Please design the piston that throws back the carriage of a shaker conveyor. Datum is its back, where the piston rod's 20 mm shoulder bears.

The rod ends in a 12 mm pilot, 2 long, then an M10 x 1 stud that reaches 14 mm in all, with 10 mm of thread. The cylinder bore is 32 mm. At the forward end of the stroke its floor is 20 mm ahead of the datum, with a 25 mm recess 3 mm deeper in the middle.

The piston carries a lip seal 32 x 24 x 3.25, guide tape 4 x 1.5 and, in front, a rubber stop ring 30 x 19 x 4 that meets the cylinder floor. Two more rings lie behind it on the rod; through them it takes 2.1 kN at every rear stop, pulling on the stud. Air 6 bar, 120 strokes a minute. 600 a year.

Low moving mass and easy turning point to aluminium.

- The main part is 31.5 mm across and 16 long, clear of the bore, since the guide tape does the guiding. Its groove sits toward the back and the seal's groove in front of it.
- The front rubber ring lies in a groove with a 20 mm floor, behind a 24 mm lip. It is stretched over the lip and needs no glue or screw. Its face is 20 mm from the back, so it meets the cylinder floor exactly at the forward end, while the lip dips 2 mm into the 3 mm recess.
- A 12 mm bore centres the rod, and the M10 x 1 thread behind it takes the stop: 2,100 N over about 157 mm² of thread in shear is 13 MPa.
- The thread is blind, so no air leaks along the stud.
- Two 3.5 mm holes in the front take a pin driver for tightening.

The model, in FreeCAD:

```python
"""Piston."""

import math
import FreeCAD as App
import Part
from FreeCAD import Vector

M10_FINE = (10, 1, 9)  # diameter, pitch, drill
EDGE = 0.5  # the pilot's bore is so much deeper than the pilot is long
SLIP = 0.1  # the guide tape's groove is so much wider than the tape
ROD_D = 20
BORE_D = 32
BUFFER_T = 4
PISTON_D, PISTON_L, LIP_D, LIP_L = 31.5, 16, 24, 2
PISTON_END = PISTON_L + BUFFER_T + LIP_L
PISTON_OUTLINE = [(PISTON_D, 0, 0.3), (PISTON_D, PISTON_L, 0.3), (LIP_D, PISTON_L), (LIP_D, PISTON_END, 1)]
# Grooves: diameter of the floor, where it starts, width
BUFFER_GROOVE = (ROD_D, PISTON_L, BUFFER_T)
PIN_HOLE_D, PIN_HOLE_PITCH, PIN_HOLE_DEPTH = 3.5, 14, 4  # for a pin driver
RING_W, RING_T, RING_PLAY = 4, 1.5, 0.2
RING_GROOVE, PISTON_SEAL_GROOVE = (BORE_D - 2 * RING_T - RING_PLAY, 4.9, RING_W + SLIP), (24, 10.5, 3.5)
PILOT_D = 12
PILOT_L = 2
PISTON_TAP = 15.5
PISTON_DRILL = 17.2


def corners(outline):
    """An outline with its chamfers drawn out, without the end points on the axis."""
    points, out = [(0, outline[0][1]), *outline, (0, outline[-1][1])], []
    for before, (d, z, *size), after in zip(points, points[1:], points[2:]):
        if not size:
            out.append((d, z))
            continue
        for other in (before, after):
            run = math.hypot((other[0] - d) / 2, other[1] - z)
            out.append((d + (other[0] - d) * size[0] / run, z + (other[1] - z) * size[0] / run))
    return out


def section(points):
    """The half section through these (diameter, z) points."""
    vectors = [Vector(d / 2, 0, z) for d, z in points]
    return Part.Face(Part.makePolygon(vectors + vectors[:1]))


def solid_section(outline):
    return section([(0, outline[0][1]), *corners(outline), (0, outline[-1][1])])


def revolve(face):
    return face.revolve(ORIGIN, UP, 360)


def cut_groove(shape, groove, to_d):
    """A square groove from its floor to the given diameter."""
    d, z, width = groove
    far = z + width
    return shape.cut(revolve(section([(d, z), (to_d, z), (to_d, far), (d, far)])))


def cut_bore(shape, outline):
    """A stepped hole; its outline is (diameter, depth) from the mouth."""
    return shape.cut(revolve(solid_section(outline)))


def mouth(d, size=EDGE, depth=0):
    return [(d + 2 * size, depth), (d, depth + size)]


def tapped(thread, tap_depth, start=0):
    """A thread at its major diameter, ending on the tap drill's diameter."""
    d, pitch, drill = thread
    return [(d, start), (d, tap_depth), (drill, tap_depth), (drill, PISTON_DRILL)]


ORIGIN = Vector(0, 0, 0)
UP = Vector(0, 0, 1)

piston = revolve(solid_section(PISTON_OUTLINE))
piston = cut_groove(piston, RING_GROOVE, BORE_D)
piston = cut_groove(piston, PISTON_SEAL_GROOVE, BORE_D)
piston = cut_groove(piston, BUFFER_GROOVE, BORE_D)
pilot = PILOT_L + EDGE
piston = cut_bore(piston, [*mouth(PILOT_D, 0.3), (PILOT_D, pilot), *tapped(M10_FINE, PISTON_TAP, pilot)])
for y in (-PIN_HOLE_PITCH / 2, PIN_HOLE_PITCH / 2):
    piston = piston.cut(Part.makeCylinder(PIN_HOLE_D / 2, PIN_HOLE_DEPTH, Vector(0, y, PISTON_END), -UP))

result = piston.removeSplitter()
Part.show(result)
```
